The base of a heated cabinet holds its 230 V wiring. This part closes the base at the rear and carries the mains inlet.

- Opening: 270 mm wide and 82 mm high between square tubes. Datum: the middle of its lower edge, seen from behind.
- The posts and the lower bar have grooves 9.5 mm wide, which start 1.5 mm behind the frame's outer face. Their flanks reach up to 10 mm into the opening.
- The upper bar is plain and is fitted last. It has an M3 tapped hole in its underside, at mid-width and 13.5 mm in from the frame's outer face.
- A snap-in C14 inlet needs a cut-out of 27.5 x 31.5 mm, centred 80 mm right and 44 mm up. Plugs are pushed in and pulled out by hand.
- The base needs air, through openings no wider than 4 mm.
- The part and the upper bar must be earthed.
- No welding, and no tool of its own.
- 600 a year.

Since the upper bar goes on last, the panel can drop into the posts' grooves from above and needs only one screw. It is 1.5 mm aluminium 5052, laser cut, folded three times and powder coated, which takes no special tool.

Bare sheet would rattle in a 9.5 mm groove. Both ends are therefore folded back 9 mm, which leaves 0.5 mm of play. The panel is 269 mm wide, 0.5 mm clear of each post.

The top edge folds in by 20 mm and lies under the upper bar. This flange is 250 mm long, so it ends 10 mm short of each post and clears the groove flanks. A 4 mm hole lets the M3 screw find its thread. With a toothed washer the screw also earths the bar. A second 4 mm hole, 30 mm to the side, takes a clinched earth stud. Powder coat insulates, so the stud is clinched in first, its thread is masked, and a pad of 10 mm diameter round each hole stays bare on the flange's underside. The bar is anodised, so its M3 thread must be cut after that.

The inlet's cut-out lies on the right. On the left, six slots of 35 x 3 mm give about 6 cm² for air and are too narrow for a finger.

The model, in build123d:

```python
"""Back panel.

The origin is the middle of the panel's lower edge, on its outer face, 0.5 above the opening's lower edge.
Seen from behind, x points left, y up and z into the cabinet.
BASE_TOP, PANEL_Z, VENT_Z and the second figures of INLET_AT and CONTROL_AT are heights above the ground, which lies 26 below the opening.
"""

from build123d import *

WIDTH = 310
FOOT_H, BASE_TOP = 6, 108
TUBE = 20
FIN = 10
GROOVE = 9.5
CLEAR_W = WIDTH - 2 * TUBE
BASE_H = BASE_TOP - FOOT_H - TUBE
SHEET, BEND_R, SEAM = 1.5, 1.5, 0.5
BEND = SHEET + BEND_R
PANEL_H = BASE_H - SEAM
PANEL_Z = BASE_TOP - PANEL_H
PANEL_FLANGE, PANEL_HOLES_IN, PANEL_STUD_X = 20, 12, 30
M3_LOOSE = 4
STUD_D = 4
CONTROL_AT = (76.5, 78)
VENT, VENT_PITCH, VENT_Z = (35, 3), (38, 6.6), 46.5
INLET_AT, INLET_CUT = (-80, 70), (27.5, 31.5)  # IEC 60320 C14 with fuse drawer
Y = Vector(0, 1, 0)


def flange(out, width, height, leg=None):
    """A 90 degree fold whose outer face stands at x = out; the leg may be wider than the bend."""
    with BuildPart() as fold:
        with BuildSketch(Plane.XZ):
            with Locations((out - BEND, BEND)):
                Circle(BEND)
                Circle(BEND_R, mode=Mode.SUBTRACT)
                Rectangle(BEND, BEND, align=(Align.MIN, Align.MAX), mode=Mode.INTERSECT)
        extrude(amount=width / 2, both=True)
        with Locations((out, 0, BEND)):
            Box(SHEET, leg or width, height - BEND, align=(Align.MAX, Align.CENTER, Align.MIN))
    return fold.part


def panel_cuts(side, windows):
    """Windows and six vent slots of the front (side -1) or back (side 1) panel."""
    with BuildSketch() as cuts:
        for (x, z), size in windows:
            with Locations((side * x, z - PANEL_Z)):
                Rectangle(*size)
        with Locations((side * CONTROL_AT[0], VENT_Z - PANEL_Z)):
            with GridLocations(*VENT_PITCH, 2, 3):
                SlotOverall(*VENT)
    return cuts.sketch


clear = CLEAR_W
cuts = panel_cuts(1, [(INLET_AT, INLET_CUT)])

width, face_h = clear - 2 * SEAM, PANEL_H - BEND
with BuildPart() as panel:
    with BuildSketch():
        Rectangle(width - 2 * BEND, face_h, align=(Align.CENTER, Align.MIN))
        if cuts:
            add(cuts, mode=Mode.SUBTRACT)
    extrude(amount=SHEET)
    with Locations([Location((0, face_h / 2, 0), turn) for turn in (0, 180)]):
        add(flange(width / 2, face_h, GROOVE - SEAM))
    add(flange(PANEL_H, clear - 2 * FIN, PANEL_FLANGE), rotation=(0, 0, 90))
    for x, d in ((0, M3_LOOSE), (PANEL_STUD_X, STUD_D)):
        with Locations(Plane((x, PANEL_H, PANEL_HOLES_IN), z_dir=Y)):
            Hole(d / 2, SHEET)

result = panel.part
```
